Each sprung wheel arm of a tracked robot swings on a fixed pin between two carrier plates. The part wanted is the arm's pivot tube.

- The carrier plates stand 64 mm apart, and the arm must swing freely between them.
- Pin: 16 mm. Two dry bushes turn on it, 18 mm outside, each reaching 11 mm into the tube, with a flange 24 mm across and 1 thick.
- Arm: two steel plates, 8 mm thick, inner faces 42 mm apart about the same middle. They'll be cut to suit the tube and welded to it.
- Worst load: 940 N sideways at the wheel, 225 mm from the pin.
- Mud, water and grit. 800 a year.

The side load decides the length: 940 N x 0.225 m = 212 N m tries to twist the arm off its pin. So the bushes go as far apart as the carrier allows.

The tube is 61.4 mm long. With two 1 mm flanges it fills 63.4 of the 64 mm and leaves 0.3 mm at each end. The bushes' middles are then 50 mm apart and take about 4.2 kN each, or 24 MPa on 16 x 11 mm.

Mild steel welds to the plates without trouble. I turn the piece from thick-walled tube, 30 mm outside. The 6 mm wall backs the welds, which lie right over the bushes. Welding still pulls the bore, so it is reamed to 18 mm afterwards, in one pass through both ends, to keep the bushes in line. The program shows this finished bore; before welding I turn it to 17.6 mm only, which leaves the reamer 0.4 mm to cut. Chamfers of 0.8 mm lead the bushes in.

The part in build123d (millimetres):

```python
"""Arm boss."""

from build123d import *

BOSS_D = 30
BUSH_D = 18
CARRIER_IN = 32


def outline(*corners, r=0, on=Plane.XY):
    """A polygon of (x, y) or (x, y, radius); r rounds the corners that give none."""
    with BuildSketch() as sketch:
        points = [c[:2] for c in corners]
        clockwise = sum(a[0] * b[1] - a[1] * b[0] for a, b in zip(points, points[1:] + points[:1])) < 0
        Polygon(*(points[::-1] if clockwise else points), align=None)
        for corner in corners:
            if radius := corner[2] if len(corner) > 2 else r:
                fillet(sketch.vertices().sort_by_distance((*corner[:2], 0))[0], radius)
    return on * sketch.sketch.face()


def turned(*corners):
    """The half section of a round piece, from (diameter, z) or (diameter, z, chamfer)."""
    plain, points = [Vector(c[0] / 2, c[1]) for c in corners], []
    for k, (corner, here) in enumerate(zip(corners, plain)):
        neighbours = plain[k - 1], plain[(k + 1) % len(plain)]
        points += [here + (n - here).normalized() * corner[2] for n in neighbours] if len(corner) > 2 else [here]
    return outline(*[(p.X, p.Y) for p in points], on=Plane.XZ)


bore = BUSH_D
outside = BOSS_D
bore = bore
length = 2 * CARRIER_IN - 2.6
chamfer = 0.8
rim = True

edge = (chamfer,) * rim
with BuildPart() as tube:
    revolve(turned((bore, -length / 2, chamfer), (outside, -length / 2, *edge), (outside, length / 2, *edge), (bore, length / 2, chamfer)), Axis.Z)

result = tube.part
```
